The left inner flap hangs behind and below a drone's wing and also works as elevator: 28° up, 35° down. Datum: the hinge line, with x measured outward from the drone's middle.

A 6 mm carbon tube on the hinge line carries and turns the flap. Its bearings occupy x up to 134.5 and from 319 to 328 mm, within 5.5 mm of the line. The next flap starts at x = 332. The wing's trailing edge is 8 mm ahead of the line. Its underside lies 8 mm above the line, and the edge is 15 mm thick at the root and 11 at x = 331.

A tilting propeller sweeps above. For safe clearance with the flap full up, stay within 26 mm behind the line from x = 190 to 240, widening to 48 mm at x = 143 and 287.

Air load is about 3 N at 25 m/s; the servo can give 0.5 N m. We need 24 a year.

The shape follows the wing ahead and the propeller above, so its section changes along the span. Printing in PA12 makes that without tooling and leaves the flap hollow, with walls of about 0.9 mm, thinning to about 0.65 mm in a strip along the top where the flap is cut back; 3 N of air load asks for no more. The inner end is open, which lets the powder out.

The flap runs from x = 136 to 330. Its trailing edge lies 46 mm behind the hinge line, but is cut back to 24 mm under the propeller, with straight slopes on both sides. The section is 14 mm thick at the root and 10 at the outer end, 1 mm less than the wing's edge.

The hinge lies 8 mm below the flap's floor, so a slot opens as the flap drops. A square nose would strike the wing on the way up; this one is raked back by half its thickness.

Two lugs, each nearly 12 mm long, have 6.1 mm bores for bonding to the tube. They stand just clear of the bearings.

The part in CadQuery (millimetres):

```python
"""Inner flap left."""

import cadquery as cq

REAR_POD_X = 215
LOWER_Z = 236
LOWER_X = (135, 558)
LOWER_TAIL = (15, 7)
LOWER_FOLD = 331
INNER_RIB = 12
FLAP_Z = 228
FLAP_CHORD = (-3.5, 46)
TORQUE_TUBE = 6
FLAP_RAKE = 0.5
FLAP_SCALLOP = (24, 25, 72)  # 17 clear of a rear pusher at every tilt: chord, and half the width of its floor and of its mouth


def at_span(pair, x):
    return pair[0] + (pair[1] - pair[0]) * (x - LOWER_X[0]) / (LOWER_X[1] - LOWER_X[0])


def flap_chord(x):
    """Cut back where a rear pusher sweeps over the raised flap."""
    short, floor, mouth = FLAP_SCALLOP
    return short + (FLAP_CHORD[1] - short) * min(max((abs(x - REAR_POD_X) - floor) / (mouth - floor), 0), 1)


def flap_section(x, wall=0.0):
    """At neutral, about the hinge line."""
    share = flap_chord(x) / FLAP_CHORD[1]
    floor, thick = LOWER_Z - FLAP_Z + wall, at_span(LOWER_TAIL, x) - 1 - 2.1 * wall
    front, back = FLAP_CHORD[0] + 1.9 * wall, (FLAP_CHORD[1] - 10 * wall) * share
    brow = front + FLAP_RAKE * thick
    top = [(brow + 7 * share, floor + thick), (brow + 15 * share, floor + thick), (back - 14 * share, floor + 0.4 * thick + 0.5), (back, floor + 0.9 - 0.4 * wall)]
    nose = [(front + 0.2 * FLAP_RAKE * thick, floor + 0.2 * thick), (front + 0.7 * FLAP_RAKE * thick, floor + 0.7 * thick), (brow + 1, floor + thick), top[0]]
    chin = [(front + 3, floor), (front + 1, floor), (front + 0.05 * FLAP_RAKE * thick, floor + 0.05 * thick), nose[0]]
    outline = (
        cq.Workplane("YZ", origin=(x, 0, 0))
        .bezier(nose)
        .bezier(top)
        .lineTo(back, floor)
        .lineTo(*chin[0])
        .bezier(chin)
        .wire()
        .val()
    )
    # chin, nose and top run on as one smooth curve
    return cq.Face.makeFromWires(outline).clean().outerWire()


def flap(xs, lugs, r, bore):
    skin = cq.Solid.makeLoft([flap_section(x) for x in xs], True)
    hollow = cq.Solid.makeLoft([flap_section(x, 0.9) for x in (xs[0] - 1, *xs[1:-1], xs[-1] - 1.5)], True)
    surface = cq.Workplane(obj=skin).cut(cq.Workplane(obj=hollow))
    for x0, x1 in lugs:
        web = (
            cq.Workplane("YZ", origin=(x0, 0, 0))
            .polyline([(1 - r, 1), (r - 1, -1), (22, LOWER_Z - FLAP_Z + 0.5), (-1, LOWER_Z - FLAP_Z + 0.5)])
            .close()
            .extrude(x1 - x0)
        )
        boss = cq.Workplane("YZ", origin=(x0, 0, 0)).circle(r).extrude(x1 - x0)
        hole = cq.Workplane("YZ", origin=(x0, 0, 0)).circle(bore / 2).extrude(x1 - x0)
        surface = surface.union(web).union(boss).cut(hole)
    return surface


start, rib = LOWER_X[0] + 1, LOWER_FOLD - INNER_RIB
kinks = sorted(REAR_POD_X + s * half for half in FLAP_SCALLOP[1:] for s in (1, -1))

result = flap((start, *kinks, LOWER_FOLD - 1), ((start + 0.2, start + 12), (rib - 12, rib - 0.4)), 5, TORQUE_TUBE + 0.1)
```
